Near the top of a pool cleaner, one bracket ties its two PVC tubes together and carries the float's hinged arm.

The datum lies midway between the tubes, 20 mm below their upper ends, with z up the tubes and y toward the upper tube. The tubes are 38 mm in diameter at y = ±27.5. From z = 0 up, each is surrounded by a socket of the head, 46 mm outside, which the bracket should locate.

The arm has two 6.5 mm rods, 32.5 mm to each side of the middle. Their 5 mm pins point inward at y = 0, z = −10.4, with shoulders 57 mm apart and tips 28 mm apart. The arm rests 23.7° off the upper tube, pointing down it. It must swing 70° outward from there and stop.

The float's lift puts up to 0.52 N m on the stop. Sun and chlorinated water; 30,000 a year.

The bracket has to bond to PVC and live in the sun, so it is ASA, injection moulded and solvent cemented. The halves part across the middle and form fins, pegs and pivot holes; a core from each end forms the tube bores. The fins' front edges dip 6 mm between two horns, which would trap the halves' steel, so a slide drawn toward −y forms them there.

Three fins, 2.8 mm thick and 9 mm apart, join two sleeves that hold each tube over 20.8 mm. Cups 3.5 mm high on the top fin locate the head's sockets.

The pivot boss, 12.5 mm in diameter, runs through the gap between the tubes. Its bores are 5.6 mm at the mouth, so the pins turn with sand about.

Two pegs stop the rods. They stand 27 mm out from the pivot and 7.9 mm above it, and reach 40 mm to each side, past the rods. At a lever of 27.5 mm each takes 520/27.5/2 = 9.5 N, and its root sees 9.5 × 5.5/12.3 = 4 MPa. In front the fins end in a two-horned lug.

CAD program (FreeCAD, mm):

```python
"""Bracket."""

import math
import FreeCAD as App
import Part
from FreeCAD import Vector

TUBE_Y = 27.5  # each tube from the middle line
WALL, DRAFT = 2.5, 0.6
CEMENT = 0.1  # bond line
LEAD = 0.6  # lead-in chamfers
FIN_T = 2.8
TUBE_D = 38
TUBE_SEAT_R = TUBE_D / 2 + CEMENT
BRACKET_FINS, BRACKET_R, BRACKET_CROWN = (0, -9, -18), 27, 59
LUG_AT, LUG_R, LUG_WAIST = (30, -62.5), 8.5, -65
CUP_R, CUP_H = 25.5, 3.5
ARM_PIVOT_Z, ARM_BOSS_D = BRACKET_FINS[1] - FIN_T / 2, 12.5
PEG_AT, PEG_D, PEG_X = (27, -2.5), 5, 40
HEAD_SOCKET_R = 23
ARM_HALF = 32.5
ROD_BEND = 4
ARM_BOSS_X = ARM_HALF - ROD_BEND - 0.1
PIN_D = 5
PIN_PLAY = 0.3


def tan(degrees):
    return math.tan(math.radians(degrees))


def sin(degrees):
    return math.sin(math.radians(degrees))


def cos(degrees):
    return math.cos(math.radians(degrees))


TUBES = [Vector(0, TUBE_Y, 0), Vector(0, -TUBE_Y, 0)]


def profile(points):
    """A face in the XZ plane, from (x, z) corners."""
    corners = [Vector(x, 0, z) for x, z in points]
    return Part.Face(Part.makePolygon(corners + corners[:1]))


def turned(points):
    """A solid of revolution about Z, from (radius, height) corners."""
    return profile(points).revolve(Vector(0, 0, 0), Vector(0, 0, 1), 360)


def fin(outline, top, thick=FIN_T):
    """A plate under the height top, whose faces are drafted to both sides of x = 0."""
    box = outline.BoundBox
    half = box.XMax + 1
    lean = half * tan(DRAFT)
    reach = box.DiagonalLength + abs(box.Center.y)
    section = profile([(-half, top - lean), (-half, top - thick + lean), (0, top - thick),
                       (half, top - thick + lean), (half, top - lean), (0, top)])
    plate = section.translated(Vector(0, -reach, 0)).extrude(Vector(0, 2 * reach, 0))
    prism = outline.translated(Vector(0, 0, top + 1)).extrude(Vector(0, 0, -thick - 2))
    return plate.common(prism)


def bracket_outline():
    x, y = LUG_AT
    shoulder = Vector(BRACKET_R, BRACKET_CROWN - BRACKET_R, 0)
    hip = Vector(BRACKET_R, 0, 0)
    flank = Vector(x + LUG_R * cos(20), y + LUG_R * sin(20), 0)
    tip = Vector(x + LUG_R * cos(45), y - LUG_R * sin(45), 0)
    under = Vector(x - LUG_R * sin(20), y - LUG_R * cos(20), 0)

    # middle of the arc that leaves the hip straight down and ends at the flank
    chord = flank - hip
    bisector = Vector(0, -1, 0) + chord * (1 / chord.Length)
    waist = hip + bisector * (chord.Length / bisector.Length ** 2)

    def left(p):
        return Vector(-p.x, p.y, p.z)

    curves = [
        Part.Arc(left(shoulder), Vector(0, BRACKET_CROWN, 0), shoulder),
        Part.LineSegment(shoulder, hip),
        Part.Arc(hip, waist, flank),
        Part.Arc(flank, tip, under),
        Part.Arc(under, Vector(0, LUG_WAIST, 0), left(under)),
        Part.Arc(left(under), left(tip), left(flank)),
        Part.Arc(left(flank), left(waist), left(hip)),
        Part.LineSegment(left(hip), left(shoulder)),
    ]
    return Part.Face(Part.Wire([c.toShape() for c in curves]))


low = BRACKET_FINS[-1] - FIN_T


def rib_section(x):
    """The drafted middle rib's outline at x."""
    inset = abs(x) * tan(DRAFT)
    y = WALL / 2 - inset
    bottom, top = low + 1 + inset, -1 - inset
    return Part.makePolygon([Vector(x, -y, bottom), Vector(x, y, bottom), Vector(x, y, top),
                             Vector(x, -y, top), Vector(x, -y, bottom)])


solids = [fin(bracket_outline(), top) for top in BRACKET_FINS]

tube = turned([(0, low), (TUBE_SEAT_R + WALL, low), (TUBE_SEAT_R + WALL, -1), (CUP_R, -1), (CUP_R, CUP_H), (0, CUP_H)])
solids += [tube.translated(at) for at in TUBES]

peg_r = PEG_D / 2 + ARM_HALF * tan(DRAFT)
for side in (1, -1):
    out = Vector(side, 0, 0)
    solids.append(Part.makeCone(ARM_BOSS_D / 2, ARM_BOSS_D / 2 - ARM_BOSS_X * tan(DRAFT), ARM_BOSS_X,
                                Vector(0, 0, ARM_PIVOT_Z), out))
    solids.append(Part.makeLoft([rib_section(0), rib_section(side * (BRACKET_R - 0.5))], True, True))
    solids.append(Part.makeCone(peg_r, peg_r - PEG_X * tan(DRAFT), PEG_X, Vector(0, *PEG_AT), out))

bracket = solids[0]
for solid in solids[1:]:
    bracket = bracket.fuse(solid).removeSplitter()

cup = HEAD_SOCKET_R
socket = turned([(0, low), (TUBE_SEAT_R + LEAD, low), (TUBE_SEAT_R, low + LEAD), (TUBE_SEAT_R - low * tan(0.5), 0), (cup, 0), (cup + 0.05, CUP_H - LEAD),
                 (cup + LEAD, CUP_H), (0, CUP_H)])
for at in TUBES:
    bracket = bracket.cut(socket.translated(at))

bore = PIN_D / 2 + PIN_PLAY
pin_hole = turned([(0, WALL / 2), (bore - 0.25, WALL / 2), (bore, ARM_BOSS_X - LEAD), (bore + LEAD, ARM_BOSS_X), (0, ARM_BOSS_X)])
for turn in (90, -90):
    hole = pin_hole.rotated(Vector(0, 0, 0), Vector(0, 1, 0), turn)
    bracket = bracket.cut(hole.translated(Vector(0, 0, ARM_PIVOT_Z)))

result = bracket.removeSplitter()
Part.show(result)
```
